We need the glowing red eyes of a toy robot, 100,000 a year. Datum: the head's middle, x across, y up, z forward. The ABS front wall is 1.8 mm thick. Its outer face lies at about z = 27.7 at x = 0 and curves back to about 24.3 at x = ±24.5.

The wall has one round-ended opening, 49.4 x 8.4 mm, centred on y = 6 and divided by an upright bar 8 mm wide. A face frame 1.5 mm thick with the same openings lies on the wall; nothing may stand out past it. Each eye needs a visible round pupil. A small lamp sits on the head's axis at z = 0.

Inside, a round-ended room of 56 x 14 mm about the same centre is free. A child's thumb may push on an eye with 50 N. Indoor use.

Light must pass and a thumb must not push the eyes in. I mould both eyes as one piece in red-tinted SAN, which is clear and can be cemented to ABS.

A flange of 52 x 11 mm and 1.1 mm thick follows the inside of the wall, with 0.05 mm left for cement. It overlaps the openings by 1.3 mm all round and also bears on the bar, about 210 mm² in all. A push of 50 N in the middle would load the cement with 0.24 MPa. On one eye it comes about 14 mm to the side and also tilts the piece. The cemented area has a second moment of about 37,500 mm⁴, so the tilt adds 50 x 14 x 26 / 37,500 = 0.49 MPa at the flange's end, 26 mm out: about 0.7 MPa in all. A sound solvent joint between SAN and ABS holds several MPa, so the eyes stay in.

The eyes fill the openings with 0.2 mm of play and stand 0.4 mm proud of the wall. The pupils, 6 mm across at x = ±12.5, stand 0.4 mm higher. Both stay below the 1.5 mm frame, which shields them from scratches. The eyes are hollowed from behind to a 1.3 mm window, close to the flange's thickness, so that they cool evenly and pass more light.

The model, in build123d:

```python
"""Eye lens."""

from functools import cache
from math import cos, radians, sin, tan
from build123d import *

DRAFT, RIB_DRAFT = 1.0, 0.6
BODY_WALL = 1.8
PLAY = 0.2  # running clearance of moulded parts
GLUE = 0.05  # gap for cement
FLANK_DRAFT = 1.5
HEAD_HALF, HEAD_UP, HEAD_DEPTH, HEAD_FULLNESS, HEAD_END = 40, 24, 28, 2.6, 72
VISOR_W = 53
VISOR_H = 12
VISOR_Y = 6
VISOR_RIM = 1.8
NOSE_W = 7
LENS_W, LENS_H, LENS_T, LENS_PROUD = VISOR_W - 1, VISOR_H - 1, 1.1, 0.4
PUPIL_D, PUPIL_X, PUPIL_H = 6, 12.5, 0.4


def polar(r, angle, about=(0, 0)):
    return about[0] + r * cos(radians(angle)), about[1] + r * sin(radians(angle))


def block(shape, z0, z1, draft=DRAFT, edge=0):
    """A sketch at z0 drawn to z1, up or down, with draft and a rounded far edge."""
    with BuildPart() as part:
        with BuildSketch(Plane.XY.offset(z0)):
            add(shape)
        extrude(amount=abs(z1 - z0), taper=draft)
        if (part.part.center().Z > z0) != (z1 > z0):
            mirror(about=Plane.XY.offset(z0), mode=Mode.REPLACE)
        if edge > 0:
            fillet(part.faces().sort_by(Axis.Z)[-1 if z1 > z0 else 0].edges(), edge)
    return part.part


def post(at, z0, z1, d, draft=RIB_DRAFT):
    """A round boss or core pin from its root at z0 to its tip at z1, where it is d across."""
    plane, high = Plane((*at, z0), x_dir=(1, 0, 0), z_dir=(0, 0, z1 - z0)), abs(z1 - z0)
    return Solid.make_cone(d / 2 + high * tan(radians(draft)), d / 2, high, plane) if draft else Solid.make_cylinder(d / 2, high, plane)


def bore(at, z0, z1, d):
    return post(at, z0, z1, d, 0)


def full_round(angle):
    """A point of the head's rounded-square outline, at unit size."""
    c, s = polar(1, angle)
    r = (abs(c) ** HEAD_FULLNESS + abs(s) ** HEAD_FULLNESS) ** (-1 / HEAD_FULLNESS)
    return r * c, r * s


@cache
def head_body(wall=0):
    """The front half of the head from ear to ear, or what lies a wall's thickness inside it."""
    base, lean, sections = -1 if wall else 0, tan(radians(FLANK_DRAFT)), []
    for k in range(-7, 8):
        size, along = full_round(HEAD_END * k / 7)
        x, up, deep = (HEAD_HALF - wall) * along, (HEAD_UP - wall) * size, (HEAD_DEPTH - wall) * size - base
        points = [Vector(x, c * (up - lean * deep * s), base + deep * s) for c, s in map(full_round, range(0, 181, 15))]
        ways = [Vector(0, -lean, way) * deep * radians(15) for way in (1, -1)]
        sections.append(Wire([Edge.make_spline(points, ways, parameters=list(range(13)), scale=False), Edge.make_line(points[-1], points[0])]))
    return Solid.make_loft(sections)


def eyes_outline(grow=0):
    with BuildSketch() as eyes:
        with Locations((0, VISOR_Y)):
            SlotOverall(VISOR_W - 2 * (VISOR_RIM - grow), VISOR_H - 2 * (VISOR_RIM - grow))
            Rectangle(NOSE_W + 1 - 2 * grow, VISOR_H, mode=Mode.SUBTRACT)
    return eyes.sketch


def through_face(shape):
    return block(shape, HEAD_DEPTH / 3, HEAD_DEPTH + 5, 0)


with BuildSketch() as flange:
    with Locations((0, VISOR_Y)):
        SlotOverall(LENS_W, LENS_H)
with BuildPart() as lens:
    add(through_face(flange.sketch))
    add(head_body(BODY_WALL + GLUE), mode=Mode.INTERSECT)
    add(through_face(eyes_outline(-PLAY)) & head_body(-LENS_PROUD))
    add([bore((x, VISOR_Y), HEAD_DEPTH / 3, HEAD_DEPTH + 5, PUPIL_D) & head_body(-LENS_PROUD - PUPIL_H) for x in (-PUPIL_X, PUPIL_X)])
    add(head_body(BODY_WALL + GLUE + LENS_T), mode=Mode.SUBTRACT)
    add(through_face(eyes_outline(-PLAY - LENS_T)) & head_body(BODY_WALL / 2), mode=Mode.SUBTRACT)

result = lens.part
```
